Each towing arm of a lawn roller ends in a flat steel plate, 4 mm thick, with a 19.5 mm eye, and this part holds a bearing there on the drum's side. The bearing is a flanged acetal bush with a 16 mm body 20 mm long and a 22 × 1 mm flange, whose drum-side face must stand 20 mm from the plate's inner face. Through it runs a 13.7 mm journal that ends 13 mm beyond that same face under a 16 mm hexagon bolt head, which must catch the arm if it is sprung outward; the journal brings 500 N across the axis, the place is wet, and 20,000 are needed a year.

The bearing's flange adds 1 mm, so the body stands 19 mm off the plate. It is 22 mm across, like the flange. The 16 mm seat is 21 mm deep and backs the soft bearing over its whole length.

A 19.2 mm spigot locates the piece in the eye. It is 6.5 mm long and comes 2.5 mm out of the far side, where a fillet weld runs round it, away from the bearing's mouth. Inside the spigot the bore narrows to a 15 mm lip: the 13.7 mm journal passes, the 16 mm bolt head does not.

Everything is round, so it is turned from drawn S235 tube, with seat and spigot in one chucking to keep them in line. Five shallow grooves run round the body; even there 2 mm of wall remains. The seat is masked when the arm is powder coated.

CAD program (FreeCAD, mm):

```python
"""Spacer bush. Ribbed steel housing, welded into the arm's eye; it backs the bearing over its whole length."""

import FreeCAD as App
import Part
from FreeCAD import Vector

WELD_PLAY = 0.3
BEARING_D = 16
BEARING_L = 21
CHAMFER = 0.3
BUSH_D, BUSH_L, SPIGOT_L = 22, 19, 6.5
GROOVES, GROOVE_R, GROOVE_PITCH = 5, 1, 3.5
EYE_D, LIP_BORE = 19.5, 15  # the lip is too narrow to pass the axle bolt's head
SPIGOT_D = EYE_D - WELD_PLAY

profile = [
    Vector(BEARING_D / 2, 0, -BUSH_L + CHAMFER),
    Vector(BEARING_D / 2 + CHAMFER, 0, -BUSH_L),
    Vector(BUSH_D / 2 - CHAMFER, 0, -BUSH_L),
    Vector(BUSH_D / 2, 0, -BUSH_L + CHAMFER),
    Vector(BUSH_D / 2, 0, 0),
    Vector(SPIGOT_D / 2, 0, 0),
    Vector(SPIGOT_D / 2, 0, SPIGOT_L),
    Vector(LIP_BORE / 2, 0, SPIGOT_L),
    Vector(LIP_BORE / 2, 0, BEARING_L - BUSH_L),
    Vector(BEARING_D / 2, 0, BEARING_L - BUSH_L),
]
bush = Part.Face(Part.makePolygon(profile + profile[:1])).revolve(
    Vector(0, 0, 0), Vector(0, 0, 1), 360
)

grooves = [
    Part.makeTorus(
        BUSH_D / 2,
        GROOVE_R,
        Vector(0, 0, -BUSH_L / 2 + (i - (GROOVES - 1) / 2) * GROOVE_PITCH),
    )
    for i in range(GROOVES)
]

result = bush.cut(grooves)
Part.show(result)
```
